The wearer of a walking brace stands on this plate, and a mechanism that thickens the sole hangs beneath it. The datum is the middle of the foot under the ankle, x outward, y rearward. A skirt is welded round the plate; inside, it is 118.2 mm wide and runs from y −203.1 to 83.1, with corner radii of 48.1 at the toe and 33.1 at the heel. M3 screws from above hold the mechanism at x ±27.2 with y −146 and 52; x 12 with y −118 and −102; x −27.2 with y −64 and −29; and x 43.5 with y −9 and 21. A cable grommet needs an 11 mm hole at x 43.5, y 64. An insole lies on top and should breathe. As the wearer rolls over the toe, 1,000 N acts at y −146, and the brace holds it at the ankle. Each year 20 left and 20 right feet are built.

Because the skirt is welded on, the plate is 6061-T6, cut by laser from 3.04 mm sheet. It is 0.1 mm smaller than the skirt all round, so it drops in and the weld closes the gap. The rolling load at y −146 has to cross lengthwise to the ankle, and the skirt, welded round the edge, stiffens the thin plate against that bending.

One plate serves both feet: every one-sided hole is repeated on the other side. That makes 16 screw holes, of which a foot uses 10, and all finished plates are alike, countersunk from the same face. It saves no blank: a flat blank with one-sided holes, turned over, would fit the other foot, and only its countersinks would change faces. All are countersunk to 6.8 mm, so that no head presses into the insole.

Fourteen vents of 12 mm lie within 20 mm of the middle line, clear of the screws. The drawback of the shared pattern is a second 11 mm cable hole, which stays open and needs a plug.

The model, in CadQuery:

```python
"""B footplate."""

import cadquery as cq

SHEET_19 = 1.9
SHEET_30 = 3.04
PLATE_64 = 6.35
CLEAR = {3: 3.4, 4: 4.5, 5: 5.5}  # clearance holes
SUNK = {3: 6.8, 5: 11.3}  # countersinks for ISO 10642
FOOT_HALF = 61
FOOT_TOE, FOOT_HEEL, TOE_R, HEEL_R = -205, 85, 50, 35
SOLE_ROOM = 40
TOE_BREAK = -146
SKIRT_T = SHEET_19
FRONT_TOGGLE, REAR_TOGGLE = TOE_BREAK, 52
CLEVIS_GAP = 24
CLEVIS_CHEEK = PLATE_64
LUG_X = CLEVIS_GAP + CLEVIS_CHEEK / 2
GUIDE_TOP = -35
LUG_SCREWS = (-29, 6)
CLICK_AT = (-110, SOLE_ROOM - 7.5)
CLICK_LUG_X = 12
CLICK_SCREW = 8
VALVE_AT = (43.5, 6)
VALVE_SCREW = 15
FEED_AT = (43.5, 64)
FEED_D = 11
VENTS, VENT_D = [(x, y) for y in (-168, -84, -48, -12, 26) for x in (-14, 14)] + [(0, -184), (0, -66), (0, -30), (0, 8)], 12

TOGGLE_YS = FRONT_TOGGLE, REAR_TOGGLE


def both_sides(spots):
    """The plates serve either foot."""
    return [(s * x, y) for x, y in spots for s in (1, -1)]


CLEVIS_SCREWS = both_sides([(LUG_X, y) for y in TOGGLE_YS])
UPPER_SCREWS = [(-LUG_X, GUIDE_TOP + y) for y in LUG_SCREWS] + [(CLICK_LUG_X, CLICK_AT[0] + way * CLICK_SCREW) for way in (1, -1)]
VALVE_SCREWS = [(VALVE_AT[0], VALVE_AT[1] + way * VALVE_SCREW) for way in (1, -1)]
TOP_SCREWS = CLEVIS_SCREWS + both_sides(UPPER_SCREWS + VALVE_SCREWS)

inset = SKIRT_T + 0.1

plate = (
    cq.Workplane("XY")
    .center(0, (FOOT_TOE + FOOT_HEEL) / 2)
    .rect(2 * (FOOT_HALF - inset), FOOT_HEEL - FOOT_TOE - 2 * inset)
    .extrude(-SHEET_30)
    .edges("|Z and >Y").fillet(HEEL_R - inset)
    .edges("|Z and <Y").fillet(TOE_R - inset)
    .faces(">Z").workplane(origin=(0, 0, 0))
    .pushPoints(VENTS).hole(VENT_D)
    .pushPoints(both_sides([FEED_AT])).hole(FEED_D)
    .pushPoints(TOP_SCREWS).cskHole(CLEAR[3], SUNK[3], 90)
)

result = plate
```
